We need the spacer that holds the deck of a self-driving disinfection tower above its chassis. Four stand at the corners of a rectangle, 220 mm across and 276 mm fore and aft. Take the chassis' upper face as zero: the deck's underside lies at 103 mm. Both plates are 6 mm steel with 6.6 mm holes on the spacer's axis, and both holes can be reached from outside.

The tower above weighs up to 75 kg. Somebody pushing it to the point of tipping adds or removes 200 N at each spacer, so allow 400 N of compression and 200 N of pull. Cables pass nearby; stay within 15 mm of the axis. The room is dry but sees damp air. The fitter has hand tools and reaches the spacer from the side. Quantity: 6,000 a year.

The load is small: 400 N on an end face of about 200 mm² is 2 MPa. Handling decides the shape. Hexagon bar, 18 mm across flats, lets a spanner hold the pillar while its screws are tightened, and at 20.8 mm over the corners it stays inside the 30 mm allowed. Round bar would need flats milled on.

Each pillar is cut from free-cutting steel on a bar lathe, faced to 103 mm, chamfered and tapped M6 at both ends. The length matters most, since four of them set the deck level. An M6 × 16 screw through a 6 mm plate reaches 10 mm into the thread. The thread is 16 mm deep and the drill goes 3 mm further, so the screw never meets the bottom. The chamfer leaves a flat 17 mm seat round the hole. Zinc plating is enough for damp indoor air.

CAD program (CadQuery, mm):

```python
"""Pillar."""

import math
import cadquery as cq

BASE_PLATE = 6  # chassis and deck: castors, springs and the tower's posts bear on them
SHELF_Z = 79  # underside of the chassis
SHELF_TOP = SHELF_Z + BASE_PLATE
DECK_Z = 188
POST_FLATS = 18
POST_THREAD = 16
PITCH = {3: 0.5, 4: 0.7, 5: 0.8, 6: 1, 8: 1.25, 10: 1.5}


def cos(angle):
    return math.cos(math.radians(angle))


def tan(angle):
    return math.tan(math.radians(angle))


def turned(points):
    """A profile in (radius, height) revolved about z."""
    return cq.Workplane("XZ").polyline(points).close().revolve(360, (0, 0), (0, 1))


def tapped(d, depth):
    """A blind tapped hole down from z = 0, drilled three pitches deeper."""
    core, drilled = (d - PITCH[d]) / 2, depth + 3 * PITCH[d]
    return turned([(0, 1), (0, -drilled - core / tan(59)), (core, -drilled), (core, -depth), (d / 2, -depth), (d / 2, 1)])


PILLAR_L = DECK_Z - SHELF_TOP

length = PILLAR_L

face = POST_FLATS / 2 - 0.5
post = (
    cq.Workplane("XY")
    .polygon(6, POST_FLATS / cos(30))
    .extrude(length)
    .intersect(turned([(0, 0), (face, 0), (face + 3, 3), (face + 3, length - 3), (face, length), (0, length)]))
    .cut(tapped(6, POST_THREAD).translate((0, 0, length)))
    .cut(tapped(6, POST_THREAD).rotate((0, 0, 0), (1, 0, 0), 180))
)

result = post
```
